- Passes torque from a servo's horn to an arm's shaft that may lie up to 1 mm out of line
- Datum: the shaft's axis and the horn's face
- Horn: two screw heads at 9.5 mm radius, opposite each other, 5.5 mm across and 3 mm high; its centre screw is 4.9 mm across and stands 1.5 mm proud
- Shaft: its face is 4 mm from the horn's, with two equal heads at the same radius, a quarter turn from the others
- Torque: 1.5 N m in normal use, 3 N m at most, both ways
- Motion: 110° swings at 60°/s
- Runs dry, indoors, for the robot's life
- Two per robot, so 2,000 a year

Two pairs of heads a quarter turn apart suit an Oldham disc: it slides along the line of each pair, and so absorbs the offset.

Acetal slides on steel without grease. The disc is cut by laser from 3 mm sheet, which leaves 1 mm of end play in the 4 mm gap.

Four slots, 5.6 mm wide, give the 5.5 mm heads little backlash. The heads are those of M3 socket screws, which must be ordered with plain heads: ISO 4762 also allows knurled ones, up to 5.68 mm across, which can jam in the slots and would file the acetal. The slots are open at the 29 mm rim and run inward far enough for a head to move 1 mm towards the centre. The 7 mm bore clears the horn's centre screw by the same amount.

At 3 N m each head presses with 3,000/19 = 158 N. With the disc at the far end of its play, 2 mm of the head's height still bears. A round head touches the straight slot only along a line, so the acetal will bed in there; its wear is to be tested.

CAD program (OpenSCAD, mm):

```openscad
// Coupling disc. The heads in the horn slide in two opposite slots and those in the shaft in the other two, so that the servo need not be in line.

$fn = 96;

COUPLING_D = 29;
COUPLING_T = 3;
COUPLING_SLOT = 5.6;
COUPLING_BORE = 7;
HORN_PCD = 19;

module slot(length, width) {
    hull()
        for (x = [-length / 2, length / 2])
            translate([x, 0])
                circle(d = width);
}

linear_extrude(COUPLING_T)
    difference() {
        circle(d = COUPLING_D);
        circle(d = COUPLING_BORE);
        for (a = [45 : 90 : 315])
            rotate(a)
                translate([COUPLING_D / 2, 0])
                    slot(COUPLING_D - HORN_PCD + 2, COUPLING_SLOT);
    }
```
